A gripping hook swings on a pin and needs a bearing that survives cement dust.

The hook is a steel plate 20 mm thick with a 25.00 mm bore. It hangs between two lugs 21.5 mm apart, and nothing may stick out of the plate's faces. The pin is hardened and tempered steel of 19.94 mm. We want about 0.06 mm of play once everything is fitted.

The worst load is 5 kN, with the hook at rest. It swings through 34 degrees about once a second when it moves, twice per mould, nearly unloaded. Nobody will grease it often. The bearing should wear before the pin, and a fitter should be able to press a new one in. Each machine has four hooks: 80 a year.

Slow, short swings under a resting load suit a plain bush; a rolling bearing would fill with dust and wouldn't fit in the plate. On 20 × 20 mm, 5 kN is 12.5 MPa, which is low for phosphor bronze. Bronze also tolerates poor greasing and wears before the steel pin.

It is turned and bored from bar. The length is 20 mm, flush with the hook, which leaves the lugs' side play untouched.

The outside is 25.07 mm, so 0.07 mm of interference holds it in the 25.00 mm bore. Pressing it in closes the inside by about as much. I therefore bore it to 20.07 mm; it ends at 20.00 and gives the pin its 0.06 mm without reaming. Both outer edges have a 0.5 mm chamfer, so it enters straight from either end.

The part in FreeCAD (millimetres):

```python
"""Hook bush."""

import FreeCAD as App
import Part
from FreeCAD import Vector

PRESS = 0.07
EDGE = 0.5
HOOK_T = 20
PIVOT_D = 20
HOOK_BORE = 25


def disc(diameter, z0, z1):
    """Makes a cylinder from z0 to z1."""
    return Part.makeCylinder(diameter / 2, abs(z1 - z0), Vector(0, 0, min(z0, z1)))


outside = HOOK_BORE + PRESS
inside = PIVOT_D + PRESS
z0 = 0
z1 = HOOK_T
edge = EDGE

piece = disc(outside, z0, z1).cut(disc(inside, z0, z1))
if edge:
    rims = [
        e for e in piece.Edges
        if isinstance(e.Curve, Part.Circle) and abs(e.Curve.Radius - outside / 2) < 1e-6
    ]
    piece = piece.makeChamfer(edge, rims)

result = piece
Part.show(result)
```
